This bracket mounts a servo motor on its machine and holds the front bearing. Distances run rearward from the flange face.

- Machine: spigot 50 h7, 3 mm forward; four 5.5 mm holes on a 70 mm circle, with M5 heads behind them; 60 mm square.
- Frame: end face at 11.5 mm, bore 55 H7, free for a pilot over 2 mm.
- Four M3 tie bolts, at (26, 15) and every 90 degrees from there, come from behind and end at 5.3 mm.
- Bearing 6002, 32 x 9 mm, from 1 to 10 mm. Its outer ring must slide. A wave washer of 31.2 mm fills the 2 mm ahead of it and pushes with 89 N.
- Shaft: 15 mm where it passes out.
- Winding ends: from 9.5 mm rearward, out to 26.5 mm radius.

A peak belt pull of 284 N puts 284 x 113.75 / 85 = 380 N on the bearing. Torque reaction is 3.8 N m. The joint to the frame is IP55, by sealant spread on the joint faces at assembly; the shaft opening faces a dry space. Yearly need: 20,000.

Flange, bearing seat and frame pilot belong in one piece, and at 20,000 a year that piece is die-cast in A380. The fits carry 0.5 mm of stock and are turned. Seat and pilot both face rearward, so one chucking can cut both and keep them concentric.

The 32.01 mm seat lets the outer ring slide. The bearing touches it over 7.3 mm, so 380 N gives 380 / (32 x 7.3) = 1.6 MPa. A lip bored 15.6 mm backs the wave washer and leaves 0.3 mm round the shaft.

Behind the flange the casting is hollowed to 7.5 mm, 2 mm clear of the winding. Pockets 4 mm deep between four ribs bring the wall round the seat down to 3 mm, so less thick metal is left to shrink and turn porous.

The corners are cut back to a 6 mm flange for the screw heads. The M3 holes are blind and stop 1.75 mm short of the flange face, so they open no path for water.

The part in CadQuery (millimetres):

```python
"""Front bracket."""

from math import cos, radians, sin
import cadquery as cq

SIDE, RECESS_AT, RECESS_R = 60, 19, 6
FLANGE_T = 6
FRAME_Z = 11.5
SPIGOT_D, SPIGOT_H, MOUNT_PCD, MOUNT_D = 50, 3, 70, 5.5  # servo 60 flange
BORE_D, PILOT_D, PILOT_ID, PILOT_H = 55, 54.99, 53, 2  # H7/j6
STOCK = 0.5
CAST_DRAFT = 1.5
CORE_DRAFT = 4
LOBE_X = 26
LOBE_Y = 15
TIE_TAP = 7.5
TIE_DRILL = 9
FRONT_SEAT_D, FRONT_FLOOR, FRONT_MOUTH, FRONT_RIBS, FRONT_LIP_D = 32.01, -1, 9, 7.5, 15.6


def polar(r, angle):
    return r * cos(radians(angle)), r * sin(radians(angle))


def quarters(x, y):
    return [(x, y), (-y, x), (-x, -y), (y, -x)]


TIE_BOLTS = quarters(LOBE_X, LOBE_Y)
MOUNT_HOLES = quarters(*polar(MOUNT_PCD / 2, 45))


def round_piece(*points):
    """A round piece about the z axis, from the (diameter, z) corners of its section."""
    section = cq.Workplane("XZ").polyline([(d / 2, z) for d, z in points]).close()
    return section.revolve(360, (0, 0, 0), (0, 1, 0))


def tapped_hole(d, pitch, thread, depth):
    """The room of a blind tapped hole, from z = 0 downward."""
    core = d - pitch
    return round_piece((0, 0), (d, 0), (d, -thread), (core, -thread), (core, -depth), (0, -depth - 0.3 * core))


def looking_down(z):
    return cq.Workplane(cq.Plane(origin=(0, 0, z), xDir=(1, 0, 0), normal=(0, 0, -1)))


def rounded_square(side, r):
    return cq.Sketch().rect(side, side).vertices().fillet(r)


def front_casting():
    top, rim = FRAME_Z + STOCK, FRAME_Z + PILOT_H + STOCK
    plate = (
        cq.Workplane("XY", origin=(0, 0, -STOCK))
        .placeSketch(rounded_square(SIDE, 3))
        .extrude(top + STOCK, taper=CAST_DRAFT)
    )
    recesses = (
        looking_down(top)
        .rarray(SIDE, SIDE, 2, 2)
        .placeSketch(rounded_square(SIDE - 2 * RECESS_AT, RECESS_R))
        .extrude(top - FLANGE_T, taper=CAST_DRAFT)
    )
    spigot = looking_down(-STOCK).circle(SPIGOT_D / 2 + STOCK).extrude(SPIGOT_H, taper=CORE_DRAFT)
    pilot = (
        cq.Workplane("XY", origin=(0, 0, top))
        .circle(BORE_D / 2 + STOCK)
        .extrude(PILOT_H, taper=CORE_DRAFT)
    )
    core = round_piece(
        (0, rim), (PILOT_ID + 0.4, rim), (PILOT_ID, FRONT_RIBS), (37, FRONT_RIBS), (36.6, FRONT_MOUTH), (31.4, FRONT_MOUTH),
        (30.4, FRONT_FLOOR + STOCK), (14.3, FRONT_FLOOR + STOCK), (14.9, -SPIGOT_H - STOCK), (0, -SPIGOT_H - STOCK),
    )
    # cored between four ribs
    sectors = (
        cq.Sketch()
        .circle(25)
        .circle(19, mode="s")
        .rect(56, 3, mode="s")
        .rect(3, 56, mode="s")
        .vertices()
        .fillet(1.5)
    )
    pockets = (
        looking_down(FRONT_RIBS)
        .placeSketch(sectors)
        .extrude(4, taper=CORE_DRAFT)
        .faces("<Z")
        .edges()
        .fillet(0.8)
    )
    return plate.cut(recesses).union(spigot).union(pilot).cut(core).cut(pockets)


FRONT_SPIGOT = [(SPIGOT_D - 0.8, -SPIGOT_H), (SPIGOT_D, 0.4 - SPIGOT_H), (SPIGOT_D, 0), (86, 0)]
FRONT_PILOT = [(PILOT_D - 0.6, FRAME_Z + PILOT_H), (PILOT_D, FRAME_Z + PILOT_H - 0.3), (PILOT_D, FRAME_Z), (86, FRAME_Z)]
FRONT_BORE = [(FRONT_SEAT_D + 0.8, FRONT_MOUTH), (FRONT_SEAT_D, FRONT_MOUTH - 0.4), (FRONT_SEAT_D, FRONT_FLOOR),
              (FRONT_LIP_D, FRONT_FLOOR), (FRONT_LIP_D, -SPIGOT_H)]

turned = round_piece(*FRONT_SPIGOT, *FRONT_PILOT[::-1], (FRONT_BORE[0][0], FRAME_Z + PILOT_H), *FRONT_BORE)
mount_holes = cq.Workplane("XY").pushPoints(MOUNT_HOLES).circle(MOUNT_D / 2).extrude(FRAME_Z)
tie_hole = tapped_hole(3, 0.5, TIE_TAP, TIE_DRILL).val()
tie_holes = (
    cq.Workplane("XY", origin=(0, 0, FRAME_Z))
    .pushPoints(TIE_BOLTS)
    .eachpoint(lambda loc: tie_hole.moved(loc))
)

result = front_casting().intersect(turned).cut(mount_holes).cut(tie_holes)
```
